Both ends of the linear actuators that swing a dock's covers need a bracket, 12,000 a year in all, outdoors and without greasing. The actuator's eye is 20 mm across and, with its bush flanges (15 mm across), 17.8 wide; it turns on an 8 mm pin with a grip of 30.3 mm, whose axis must lie 16 mm above a flat mounting face with two M5 fixing points 42 mm apart, in line with the swing. The actuator drives with up to 1,000 N and holds 2,500 N if someone leans on an open cover; at the cover, its pull then points 65° away from the face's normal, and 19° to the other side when the cover is shut. Room on the face is 33 mm wide and reaches 31 mm from the centre.

A fork with two eyes on a small plate, 12,000 times a year, suits die casting in A380. Only the 8 mm eyes are reamed, both in one pass, so that the pin runs true.

The cheeks are drafted. Their gap widens from 17.6 mm at the foot and already exceeds the bushes' 17.8 where the flanges begin. Each eye has a 9 mm radius, which leaves 5 mm round the pin: 2,500 N over some 113 mm² of both cheeks is 22 MPa. Toward the foot the cheeks spread to 24 mm, because the slanting pull bends them.

The plate is 32 × 56 × 4 mm and leaves 2 mm under the actuator's eye. It is the tightest spot. At 2,500 N the more loaded screw pulls about 1,530 N at the dock's end, where the open cover's pull is 25° off the face's normal. It sits 9 mm from the cheek's root, which gives some 160 MPa; the alloy yields near 160, so this has to be tested. In normal drive it is below 70 MPa.

The model, in FreeCAD:

```python
"""Clevis."""

import math

import FreeCAD as App
import Part
from FreeCAD import Vector

BOTH = (1, -1)
PIN_D, FORK_GAP, FORK_W, EYE_R = 8, 18, 30, 9
CLEVIS_RISE = 16
CLEVIS_PITCH = 42
CLEVIS_T = 4
X = Vector(1, 0, 0)
Z = Vector(0, 0, 1)


def rounded_rectangle(length, width, radius, z):
    """A centred rounded rectangle at height z."""
    arcs = []
    for i, (sx, sy) in enumerate(((1, 1), (-1, 1), (-1, -1), (1, -1))):
        centre = Vector(sx * (length / 2 - radius), sy * (width / 2 - radius), z)
        angles = [math.radians(90 * i + a) for a in (0, 45, 90)]
        arcs.append([centre + Vector(radius * math.cos(a), radius * math.sin(a), 0) for a in angles])
    edges = []
    for i, arc in enumerate(arcs):
        edges.append(Part.Arc(*arc).toShape())
        edges.append(Part.LineSegment(arc[2], arcs[(i + 1) % 4][0]).toShape())
    return Part.Wire(edges)


def tapered(size, radius, height, shrink):
    """A rounded rectangle on the XY plane, lofted to one that is smaller by shrink all round."""
    sections = []
    for rise, less in ((0, 0), (height, shrink)):
        sections.append(
            rounded_rectangle(size[0] - 2 * less, size[1] - 2 * less, max(radius - less, 0.4), rise)
        )
    return Part.makeLoft(sections, True, True)


def lug(x0, x1, foot, rise, root):
    """A drafted cheek between x0 and x1 that stands on z = foot and carries an eye at z = rise."""
    lean = 0.03
    lead = 0.7
    tip = rise + EYE_R

    a = math.radians(10)
    y, z = EYE_R * math.cos(a), rise + EYE_R * math.sin(a)
    start = x0 - 1
    right, left = Vector(start, y, z), Vector(start, -y, z)
    sides = Part.makePolygon([right, Vector(start, root, foot), Vector(start, -root, foot), left])
    eye = Part.Arc(left, Vector(start, 0, tip), right).toShape()
    cheek = Part.Face(Part.Wire(sides.Edges + [eye])).extrude(X * (x1 - x0 + 2))

    # draft, and a lead-in at the tip
    knee = (lead * (tip - foot) - 2) / (lead - lean)
    peak = tip + ((x1 - x0) / 2 - 2) / lead
    back = -root - 1
    section = Part.makePolygon([
        Vector(x0, back, foot),
        Vector(x1, back, foot),
        Vector(x1 - lean * knee, back, foot + knee),
        Vector((x0 + x1) / 2, back, peak),
        Vector(x0 + lean * knee, back, foot + knee),
        Vector(x0, back, foot),
    ])
    return cheek.common(Part.Face(section).extrude(Vector(0, 2 * (root + 1), 0)))


def fork(foot, rise):
    return [
        lug(*sorted((s * (FORK_GAP / 2 - 0.2), s * (FORK_W / 2 + 0.15))), foot, rise, 12)
        for s in BOTH
    ]


CLEVIS_SCREWS = [(0, s * CLEVIS_PITCH / 2) for s in BOTH]


def clevis_casting():
    plate = tapered((FORK_W + 2, CLEVIS_PITCH + 14), 4, CLEVIS_T, 0.2)
    clevis = plate.fuse(fork(CLEVIS_T, CLEVIS_RISE)).removeSplitter()
    # the edges where the cheeks stand on the plate
    roots = [
        e for e in clevis.Edges
        if all(abs(v.Z - CLEVIS_T) < 1e-4 and abs(v.Y) < 13 for v in e.Vertexes)
    ]
    return clevis.makeFillet(0.6, roots)


holes = [Part.makeCylinder(PIN_D / 2, 2 * FORK_W, Vector(-FORK_W, 0, CLEVIS_RISE), X)]
for x, y in CLEVIS_SCREWS:
    holes.append(Part.makeCylinder(5.5 / 2, CLEVIS_T, Vector(x, y, 0), Z))

result = clevis_casting().cut(holes)
Part.show(result)
```
